A kiosk's roof sign is written in raised brush strokes on a white backing, and this is one of them; 200 are made a year. In the sign's lettering the brush starts at (0, 0), runs to the right to (136, -26), turns back to (109, -77) and leaves at (177, -110), in millimetres, right and up. The next stroke's edge passes through (160, 5), (190, -49) and (211, -117), and white must show between the two. The stroke lies flat on the backing, carries no load, hangs above people's heads indoors, and has to read from across a hall.

To read from a distance the stroke needs strong colour and an edge that casts a shadow, so it is cut from pink acrylic 10 mm thick, coloured right through. Laser cutting follows any outline without a tool, which matters where nearly every stroke of the sign differs.

The outline imitates a loaded brush: about 62 mm wide where it starts and about 37 mm where it leaves, with slightly curved flanks. Its tips are rounded to 3 mm, so no sharp point can chip. The two inside corners of the turns have radii of 5 and 7 mm, because acrylic cracks from a sharp notch. The back is plain and flat, and gives its whole area to the glue.

The model, in CadQuery:

```python
"""Cream hook, drawn at its place in the whole sign: the brush starts at x = -525, y = 2352 (the sign's z), and the back lies on z = 0."""

import math
import cadquery as cq

STROKE_T = 10
STROKE_R = 3
# the sign's raised brush stroke: tips (x, z), rounded by STROKE_R, and curves (x, z, radius)
STROKE = [(-517, 2382), (-445, 2377, 350), (-356, 2336, 26), (-391, 2281, 5), (-368, 2267, 145), (-342, 2260),
          (-355, 2225), (-398, 2240, 200), (-441, 2269, 24), (-409, 2321, 7), (-472, 2336, 200), (-534, 2322)]


def brushed(corners, tip=STROKE_R):
    """A closed outline through corners (u, v), rounded by tip, or (u, v, radius)."""
    path = cq.Workplane("XY")
    for i, corner in enumerate(corners):
        x, y, radius = (*corner, tip)[:3]
        p = cq.Vector(x, y)
        u = (cq.Vector(*corners[i - 1][:2]) - p).normalized()
        v = (cq.Vector(*corners[(i + 1) % len(corners)][:2]) - p).normalized()
        half = math.acos(u.dot(v)) / 2
        start = p + u * (radius / math.tan(half))
        middle = p + (u + v).normalized() * (radius / math.sin(half) - radius)
        end = p + v * (radius / math.tan(half))
        path = path.lineTo(start.x, start.y) if i else path.moveTo(start.x, start.y)
        path = path.threePointArc((middle.x, middle.y), (end.x, end.y))
    return path.close()


result = brushed(STROKE).extrude(STROKE_T)
```
